- The hub of a swinging wheel carrier on a warehouse robot; it becomes part of a 20 mm steel rocker plate.
- It turns on a fixed 35 mm journal through two bought flanged bushes, one from each end: 39 mm outside, 16 mm long, with a 47 mm flange 2 mm thick and a radius of up to 2 mm under the flange.
- Along the journal there are 52.3 mm between its shoulder and the shim before the retaining ring, flanges included.
- The rocker plate's near face is 10 mm from that shoulder.
- Load 6 kN across the axis, at worst 52 mm outside the hub's middle (on the front carrier, when its castors trail outward in reverse). Swing 2.6° each way.
- Screw heads beside the journal begin 31 mm from its axis.
- Quantity: 900 a year.

A 20 mm plate is too short to hold two bushes apart, so the rocker gets a hub 48 mm long. With two 2 mm flanges that fills the journal's 52.3 mm, less 0.3 mm of end play.

Length matters because of the offset load: 6 kN at 52 mm is 312 N m, and the bushes are about 32 mm apart, so the harder pressed one carries some 13 kN. That is about 30 MPa on its lining, acceptable for a joint that barely moves.

The boss is turned from S355, which welds readily to the plate. It is 52 mm outside, so 6.5 mm of wall remain round the 39 mm bore and the screw heads stay 5 mm clear. Welding would distort a finished bore, so it is bored to size afterwards. Chamfers of 2 mm at both mouths make room for the radius under the bushes' flanges.

CAD program (build123d, mm):

```python
"""Rocker boss. The chamfers of its bore take the radius under the bushes' flanges.

z = 0 is its end toward the journal's shoulder, a bush's flange (2 mm) away from it.
"""

from build123d import *

LEAD_IN = 0.5
PIVOT_BUSH = (35, 39, 16, 47, 2)  # ISO 3547-1: bore, outside, length, flange, its thickness
BUSH_BEND = 2  # the radius under its flange, at most
BOSS_D = 52
BOSS_L = 48


def round_bar(d, z0, z1, at=((0, 0),), mode=Mode.ADD):
    with Locations(*[(x, y, (z0 + z1) / 2) for x, y in at]):
        Cylinder(d / 2, abs(z1 - z0), mode=mode)


def drill(d, z0, z1, at=((0, 0),)):
    round_bar(d, z0, z1, at, Mode.SUBTRACT)


def lead_in(piece, d, z, width=LEAD_IN):
    """Chamfers the mouths of all bores of that diameter in the face at z."""
    chamfer([e for e in piece.edges().filter_by(GeomType.CIRCLE) if abs(e.radius - d / 2) < 0.001 and abs(e.arc_center.Z - z) < 0.001], width)


with BuildPart() as boss:
    round_bar(BOSS_D, 0, BOSS_L)
    chamfer(boss.edges().filter_by(GeomType.CIRCLE), LEAD_IN)
    drill(PIVOT_BUSH[1], 0, BOSS_L)
    for z in (0, BOSS_L):
        lead_in(boss, PIVOT_BUSH[1], z, BUSH_BEND)

result = boss.part
```
